- Two per paper punch, 400,000 a year. Each carries the lever's pivot, guides one punch and stops the paper.
- Datum: y = 0 on the punch's axis (rear positive), z = 0 at the desk. Paper table at z = 15, with its die. A well round the die's 9.2 mm boss, 18 mm wide and 1.8 mm deep, reaches back to y = 15.2; its sides slope at 45 degrees.
- Seat on the steel base: z = 18, flat from y = 19.4 to 54 and 15 mm wide; fixed for good.
- Punch: 5.94 mm. Its point may wander 0.02 mm at the die. Its top sinks to z = 45.5.
- Pivot pin: 4.5 mm, at z = 31.5. It shifts between y = -13.1 and -14 and pulls up with 435 N. The lever brings it in from the front. A spring 13.2 mm long sits on it and bears on the bracket behind it.
- Drive pin: 3.5 mm, at y = 0, to be stopped at z = 36.5 and 28.35.
- On the left bracket, a 4.6 mm shoulder on that pin comes in from the left at z = 28.35 and must lock it there.
- Paper, up to 2 mm thick, enters from the front and stops at y = 12.
- The lever's leg is 19 mm wide inside. Its plate comes down to z = 47.

An upward channel gives two walls for the pins and a floor to weld. It is 18 mm wide, to fit inside the leg, and comes from a progressive die in 1.9 mm DC01. At the seat's front edge the walls are 15 mm high and see about 435 x 33 / 146 = 100 MPa, without counting the floor.

The floor overhangs the table and leaves a 3 mm paper gap. Floor and a tab folded over from one wall both have 5.97 mm guide holes, reamed in line with the die after welding. With 27.5 mm between their outer faces, the point wanders less than 0.02 mm.

The pivot notch is level and open in front, so the lever hooks in and the pin can shift. The upright slot's ends stop the drive pin. In the left wall the slot ends in a 4.9 mm eye for the locking shoulder, which cannot climb the 3.8 mm slot. The eye does no harm on the right, so one part serves both sides.

The paper stop is cut from the floor and folded down, its face at y = 12 and its end 0.6 mm below the table, in the well.

CAD program (CadQuery, mm):

```python
"""Bracket."""

from math import cos, pi, radians, sin
import cadquery as cq

HOLE_D = 6
MARGIN = 12
GUIDE_D = HOLE_D - 0.03
THICK_SHEET = 1.9
TABLE_Z = 15
PAPER_GAP = 3
PAD_Z = TABLE_Z + PAPER_GAP
ARM, ARM_ANGLE, PIVOT_Z, SWING = 14, 21, 31.5, 34
PIVOT_Y = -ARM * cos(radians(ARM_ANGLE))
DRIVE_Z = PIVOT_Z + ARM * sin(radians(ARM_ANGLE))
STROKE = DRIVE_Z - PIVOT_Z + ARM * sin(radians(SWING - ARM_ANGLE))
PIN_D = 3.5
PIVOT_D = 4.5
LOCK_D = 4.6  # the shoulder has one diameter from head to lead-in, and catches by 0.4 a side
PIN_PLAY = 0.3
BRACKET_W, BEND_R, CORNER_R = 18, 1, 2
TOE_Y, TAIL_Y, TAIL_Z, TAIL_R = -13, 51, 26, 3
SWEEP_MID = (30, 29)
NOSE_Y, NOSE_R, JAW_R, CROWN_Y, CROWN_Z = -17.8, 5, 1, -12, 41.5
GUIDE_TAB_W, GUIDE_TAB_Z = 13, 45.5
STOP_W, STOP_Z, BEND_K = 4, TABLE_Z - 0.6, 0.38  # the paper stop
STOP_ROOT = MARGIN + THICK_SHEET + BEND_R
BEND_L = pi / 2 * (BEND_R + BEND_K * THICK_SHEET)
STOP_FLAT = BEND_L + PAD_Z - BEND_R - STOP_Z


def bracket_wall(lock_eye):
    """A wall in y and z, with the level notch that hooks over the pivot pin and the upright slot whose ends stop the lever."""
    slot, notch = PIN_D + PIN_PLAY, PIVOT_D + PIN_PLAY
    bend_z = PAD_Z + BEND_R + THICK_SHEET
    depth = -BRACKET_W if lock_eye else BRACKET_W
    wall = (
        cq.Workplane("YZ")
        .moveTo(TAIL_Y, TAIL_Z)
        .threePointArc(SWEEP_MID, (GUIDE_TAB_W / 2, CROWN_Z))
        .lineTo(CROWN_Y, CROWN_Z)
        .lineTo(NOSE_Y, PIVOT_Z + notch / 2)
        # the pivot gives way in the notch by 0.9 as the lever turns
        .lineTo(PIVOT_Y, PIVOT_Z + notch / 2)
        .threePointArc((PIVOT_Y + notch / 2, PIVOT_Z), (PIVOT_Y, PIVOT_Z - notch / 2))
        .lineTo(NOSE_Y, PIVOT_Z - notch / 2)
        .lineTo(TOE_Y, bend_z)
        .lineTo(TOE_Y, PAD_Z)
        .lineTo(TAIL_Y, PAD_Z)
        .close()
        .extrude(depth)
    )
    wall = wall.edges(cq.selectors.NearestToPointSelector((depth / 2, TAIL_Y, TAIL_Z))).fillet(TAIL_R)
    wall = wall.edges(cq.selectors.NearestToPointSelector((depth / 2, CROWN_Y, CROWN_Z))).fillet(NOSE_R)
    wall = wall.edges("|X and <Y").fillet(JAW_R)
    wall = wall.cut(
        cq.Workplane("YZ")
        .center(0, DRIVE_Z - STROKE / 2)
        .slot2D(STROKE + PIN_D, slot, 90)
        .extrude(depth)
    )
    if lock_eye:
        wall = wall.cut(
            cq.Workplane("YZ")
            .center(0, DRIVE_Z - STROKE)
            .circle((LOCK_D + PIN_PLAY) / 2)
            .extrude(depth)
        )
    return wall


half, t = BRACKET_W / 2, THICK_SHEET

# channel, with the upper punch guide folded in from its right wall
channel = (
    cq.Workplane(origin=(0, NOSE_Y, PAD_Z))
    .box(BRACKET_W, TAIL_Y - NOSE_Y, GUIDE_TAB_Z - PAD_Z, centered=(True, False, False))
    .edges("|Y")
    .fillet(BEND_R + t)
)
inside = (
    cq.Workplane(origin=(0, NOSE_Y, PAD_Z + t))
    .box(BRACKET_W - 2 * t, TAIL_Y - NOSE_Y, GUIDE_TAB_Z - PAD_Z - 2 * t, centered=(True, False, False))
    .edges("|Y")
    .fillet(BEND_R)
)
guide_tab = (
    cq.Workplane(origin=(BEND_R + t - half, 0, CROWN_Z))
    .box(2 * BRACKET_W, GUIDE_TAB_W, 2 * (GUIDE_TAB_Z - CROWN_Z), centered=(False, True, False))
    .edges("|Z and <X")
    .fillet(CORNER_R)
)
outline = bracket_wall(lock_eye=True).union(bracket_wall(lock_eye=False)).union(guide_tab)
bracket = channel.cut(inside).intersect(outline)
bracket = bracket.cut(
    cq.Workplane(origin=(0, 0, PAD_Z)).circle(GUIDE_D / 2).extrude(GUIDE_TAB_Z - PAD_Z)
)

# paper stop, cut from the floor and folded down into the base's well: its upright face sets the margin of ISO 838
stop_half = STOP_W / 2
opening = (
    cq.Workplane(origin=(0, STOP_ROOT, PAD_Z))
    .moveTo(-stop_half, 0)
    .lineTo(stop_half, 0)
    .threePointArc((stop_half + t / 2, t / 2), (stop_half + t, 0))
    .lineTo(stop_half + t, -STOP_FLAT - t)
    .lineTo(-stop_half - t, -STOP_FLAT - t)
    .lineTo(-stop_half - t, 0)
    .threePointArc((-stop_half - t / 2, t / 2), (-stop_half, 0))
    .close()
    .extrude(t)
    .edges("|Z and <Y")
    .fillet(t / 2)
)
fold_z, outer_r = PAD_Z - BEND_R, BEND_R + t
diagonal = sin(pi / 4)
stop = (
    cq.Workplane("YZ")
    .moveTo(STOP_ROOT, PAD_Z + t)
    .threePointArc(
        (STOP_ROOT - outer_r * diagonal, fold_z + outer_r * diagonal),
        (STOP_ROOT - outer_r, fold_z),
    )
    .lineTo(STOP_ROOT - outer_r, STOP_Z)
    .lineTo(STOP_ROOT - BEND_R, STOP_Z)
    .lineTo(STOP_ROOT - BEND_R, fold_z)
    .threePointArc(
        (STOP_ROOT - BEND_R * diagonal, fold_z + BEND_R * diagonal),
        (STOP_ROOT, PAD_Z),
    )
    .close()
    .extrude(STOP_W / 2, both=True)
)

result = bracket.cut(opening).union(stop)
```
